A belt conveyor for filled sacks stands on four legs, in two braced pairs. This is the upright of a leg. Heights are from the floor.

- Bottom: a 40 mm square plug for the levelling foot, its top face at 110 mm, welded on.
- Top: a plate 40 mm wide, its underside at 419 mm, welded on. It is screwed to the conveyor's frame.
- A 40 mm square brace to the opposite leg is welded to the inner face, its middle at 230 mm.
- A steel tab hangs down the outer face from the top plate. An M8 bolt at 378 mm ties it to the leg, right through. A sleeve of 14 mm diameter and 37 mm length goes in from the outside, so that the bolt can be tightened hard.
- Load: 0.75 kN down.
- 480 a year.

Plug, plate and brace are all 40 mm wide, so a 40 mm square tube meets each of them edge to edge. With a 3 mm wall it welds easily. The piece is sawn to 309 mm, the distance between plug and plate, and drilled in a jig.

The load is small: at the bolt holes about 350 mm² of steel is left, so 0.75 kN gives 2 MPa. The wall is there for welding and for knocks.

The only features are two holes in line, 268 mm from the lower end. The outer wall has 14.2 mm, through which the sleeve slides in. The inner wall has 9 mm, so the sleeve stops against it and only the bolt passes. With 37 mm of sleeve behind a 3 mm wall, the sleeve ends flush with the outer face, and the bolt clamps tab, sleeve and wall without crushing the tube.

The same piece fits all four corners when it is turned to face outward.

CAD program (OpenSCAD, mm):

```openscad
// Belt leg. The origin is the middle of its lower end, 110 mm above the floor; z is up, and the outer face is toward -y.

$fn = 96;

CLEAR_M8 = 9;  // ISO 273, medium
SLEEVE_HOLE = 14.2;
CHANNEL_Z = 424;
LEG = 40;
LEG_WALL = 3;
LEG_PLATE_T = 5;
PLUG_T = 12;
BELT_LEG_Z = 98;
LEG_BOLT_DROP = 46;

module rounded_square(width, height, radius) {
    offset(r = radius)
        square([width - 2 * radius, height - 2 * radius], center = true);
}

// Cold-formed tube, EN 10219.
module hollow_section(width, height, wall) {
    difference() {
        rounded_square(width, height, 2 * wall);
        rounded_square(width - 2 * wall, height - 2 * wall, wall);
    }
}

// Along y, with z0 and z1 measured toward the outer face.
module bore(diameter, z0, z1, point) {
    translate([point[0], 0, point[1]])
        rotate([90, 0, 0])
            translate([0, 0, z0])
                cylinder(d = diameter, h = z1 - z0);
}

module square_tube(side, wall, length, bolts = []) {
    difference() {
        linear_extrude(height = length)
            hollow_section(side, side, wall);
        for (p = bolts) {
            bore(CLEAR_M8, -side, 0, p);
            bore(SLEEVE_HOLE, 0, side, p);
        }
    }
}

module belt_leg() {
    square_tube(
        LEG,
        LEG_WALL,
        CHANNEL_Z - LEG_PLATE_T - BELT_LEG_Z - PLUG_T,
        [[0, CHANNEL_Z - LEG_BOLT_DROP - BELT_LEG_Z - PLUG_T]]
    );
}

belt_leg();
```
